Job: close the open end of a prosthetic finger's motor tube at the middle joint, and stop the joint when the finger is straight. 1,000 a year, five per hand. Datum: the joint's pivot, y to the finger's back, z to the tip.
- The tube ends at z = 3.2. It is 11.8 mm outside, with a 10 mm bore on the axis y = 1.5. On the palm side a keel, 7 mm wide, reaches y = -6.1, and the leads' channel under the bore opens as far as y = -5. Inside, the motor's tags reach z = -3.
- The pivot, 2.47 mm in diameter, crosses the tube.
- The outer segment's fork swings past with cheeks 11.9 mm apart. Its two horns, at x = ±1.7 to ±4.6 and y up to 6.2, arrive at z = 9.4 when straight.
- A tongue on the fork, 3 mm wide, sweeps past at a radius of 8.7 mm.
- Two steel rods, their inner sides at x = ±4.7 on the palm side, must not slip inward.
- Load: 20 N on the fingertip's pad, 40 mm out.

Five small jobs meet in a piece the size of a pea, loaded mainly in compression. Printed PA12 makes that shape without a tool and slides quietly past metal.

A spigot 9.7 mm in diameter and 5.4 mm long drops into the bore and ends 0.8 mm short of the motor's tags. The pivot passes through it in a 2.8 mm hole and so holds it in; no screw is needed. The outside is rounded to 8.4 mm about the pivot, 0.3 mm inside the sweeping tongue. Two flats, 11.4 mm apart, keep the printed surface 0.25 mm off each cheek, so the metal tube alone guides the fork.

Two lugs rise to z = 9.4 to meet the horns, with 3.4 mm between them for the tongue. The push makes 20 N x 40 mm / 5 mm = 160 N on about 12 mm², or 13 MPa. On the palm side two thin wings reach x = ±4.6, 0.1 mm from the rods, and keep them in place.

The model, in CadQuery:

```python
"""Slide face. Shuts the tube; it is rounded about the middle pivot, its origin, and the fork's tongue runs past it.
CENTRES, KEEL_Y and PIVOT_Y are heights over the finger's knuckle pin, not over the pivot."""

import math
import cadquery as cq

LEAD_IN = 0.3
MODULE = 0.6
TEETH = 19
WORM_D = 6.6
PITCH_R = MODULE * TEETH / 2
CENTRES = PITCH_R + WORM_D / 2
TUBE_D = 11.8
KEEL_Y = 1.4
PIVOT_Y, PIVOT_D, TUBE_OVER = 7.5, 2.5, 3.2
RIB_GROOVE_X, RIB_GROOVE = 1.7, (1.2, 0.4)  # two grooves leave three ribs on the palm side of the middle joint: wide, deep
SLIDE_R, SLIDE_SPIGOT_D, SLIDE_SPIGOT_L = 8.1, 9.7, 5.4
SLIDE_W = 11.4  # over two flats, which keep the printed face off the fork's cheeks
WING_X, WING_R, WING_Y = (3.7, 4.6), 7.4, -4.5  # the wings keep the rods' hooks in their bores
HORN_X, HORN_Y, LUG_Y = (1.7, 4.6), 6.2, 4  # the middle joint's stop: two horns of the outer segment land on two lugs of the slide face
WEB_Z = 9.4

axis_y = CENTRES - PIVOT_Y
height = SLIDE_R - 0.5 - TUBE_OVER
base = cq.Workplane("XY", origin=(0, axis_y, TUBE_OVER))

keel = base.center(0, -(CENTRES - KEEL_Y) / 2).rect(2 * WING_X[1], CENTRES - KEEL_Y).extrude(height)
ball = cq.Workplane("XY").sphere(SLIDE_R + 0.3).rotate((0, 0, 0), (0, 1, 0), 90)
face = (
    base.circle(TUBE_D / 2).extrude(height)
    .intersect(base.rect(SLIDE_W, 2 * TUBE_D).extrude(height))
    .union(keel)
    .intersect(ball)
)

spigot = base.circle(SLIDE_SPIGOT_D / 2).extrude(-SLIDE_SPIGOT_L).faces("<Z").edges().chamfer(LEAD_IN)
face = face.union(spigot)

wing_top = TUBE_OVER + 1
wing = (
    cq.Workplane("YZ", origin=(WING_X[0], 0, 0))
    .moveTo(WING_Y, -math.sqrt(WING_R**2 - WING_Y**2))
    .threePointArc((-WING_R, 0), (-math.sqrt(WING_R**2 - wing_top**2), wing_top))
    .lineTo(WING_Y, wing_top)
    .close()
    .extrude(WING_X[1] - WING_X[0])
)
face = face.union(wing).union(wing.mirror("YZ"))

lug = (
    cq.Workplane("XY", origin=(0, 0, TUBE_OVER))
    .moveTo((HORN_X[0] + HORN_X[1]) / 2, (LUG_Y + HORN_Y) / 2)
    .rect(HORN_X[1] - HORN_X[0], HORN_Y - LUG_Y)
    .extrude(WEB_Z - TUBE_OVER)
    .intersect(base.circle(TUBE_D / 2).extrude(WEB_Z - TUBE_OVER))
)
face = face.union(lug).union(lug.mirror("YZ"))

wide, deep = RIB_GROOVE
grooves = (
    cq.Workplane("XY")
    .pushPoints([(x, KEEL_Y - PIVOT_Y) for x in (RIB_GROOVE_X, -RIB_GROOVE_X)])
    .rect(wide, 2 * deep)
    .extrude(WEB_Z)
)
pivot = cq.Workplane("YZ").circle((PIVOT_D + 0.3) / 2).extrude(TUBE_D, both=True)

result = face.cut(grooves).cut(pivot)
```
